A robot-shaped lamp of about 100 g leans back at 45° on its two heels. It needs a third support behind it, and that is your part.

Measure from the point where the support's centre line leaves the back, square to it. Along this line the table is 43.3 mm away, and it crosses the line at 45°. The socket in the back is 9.4 mm wide, 6.4 mm high along the body and 9.4 mm deep.

On the table, the heels touch 27 mm each side of the middle and 62 mm ahead of the point where the centre line meets it. The centre of mass is 65 mm above the table and about 40 mm ahead of the same point, and moves up to 5 mm sideways as the lamp is aimed. The lamp must stand on a 10° slope. Assume that this part may carry the whole weight. Indoors, 20 a year.

Sideways tipping decides the shape. The sole is 26 mm wide at its front edge, so the tipping line from heel to sole passes about 20 mm from the centre of mass. With the lamp aimed aside, 15 mm remains: atan(15/65) = 13°, above the 10° asked.

The part is a 6 mm plate in red PLA, printed flat so that its layers run lengthwise. It widens from 14 mm at the back to 26 mm at the sole. The sole is cut at 45° to lie flat on the table, and narrows to 16 mm over its 7 mm length.

A tenon 9 x 6 mm and 9 mm long is glued into the socket, with 0.2 mm of room a side; the 14 mm root forms its shoulders. Under the full 1 N at a lever of 33 mm, the tenon sees 33 / (9 x 6² / 6) = 0.6 MPa, which is little for PLA.

The model, in build123d:

```python
"""Tail. x out from the back, y across, z toward the feet"""

from math import cos, radians, sin
from build123d import *

LEAN = 45  # the figure's back against the table
BED_CHAMFER, LEAD_IN = 0.4, 0.4
SOLE, LEG_W, LEG_ANGLE = (36, -55), 23, 29  # the middle of a leg's sole, across and along the lamp's body; each leg's width and spread
BODY_T = 20.4
CORNER_R = 2.5
PLATE_T = 6  # the tail's thickness
TAIL_Y = -16
TAIL_TENON = (9, 9)
TAIL_ROOT, TAIL_W, TAIL_TIP, TAIL_SOLE = 14, 26, 16, 7  # its widths at the back and at the sole's two ends, and the sole's length
DOWN_LEG = Vector(sin(radians(LEG_ANGLE)), -cos(radians(LEG_ANGLE)))
ACROSS_LEG = Vector(cos(radians(LEG_ANGLE)), sin(radians(LEG_ANGLE)))
HEEL = Vector(SOLE) - ACROSS_LEG * LEG_W / 2
HEEL_Y = (HEEL + (ACROSS_LEG - DOWN_LEG) * CORNER_R).Y - CORNER_R
CHEST_H = -HEEL_Y * sin(radians(LEAN)) + (BODY_T - BED_CHAMFER) * cos(radians(LEAN))
TAIL_L = (CHEST_H + (TAIL_Y - PLATE_T / 2) * sin(radians(LEAN))) / cos(radians(LEAN)) - BODY_T  # to the sole's front edge

with BuildPart() as tail:
    with BuildSketch():
        half = [(0, TAIL_ROOT / 2), (TAIL_L, TAIL_W / 2), (TAIL_L + PLATE_T, TAIL_W / 2)]
        Polygon(*[(x, -y) for x, y in half], *reversed(half), align=None)
        Rectangle(TAIL_TENON[1], TAIL_TENON[0], align=(Align.MAX, Align.CENTER))
    extrude(amount=PLATE_T / 2, both=True)
    chamfer(tail.faces().sort_by(Axis.X)[0].edges(), LEAD_IN)
    with BuildSketch(Plane(Location((TAIL_L, 0, PLATE_T / 2), (0, 90 - LEAN, 0)))):  # the sole lies flat on the table, and narrows to the tip
        half = [(-TAIL_L, TAIL_W / 2), (0, TAIL_W / 2), (TAIL_SOLE, TAIL_TIP / 2)]
        Polygon(*[(x, -y) for x, y in half], *reversed(half), align=None)
    extrude(amount=-TAIL_L, mode=Mode.INTERSECT)

result = tail.part
```
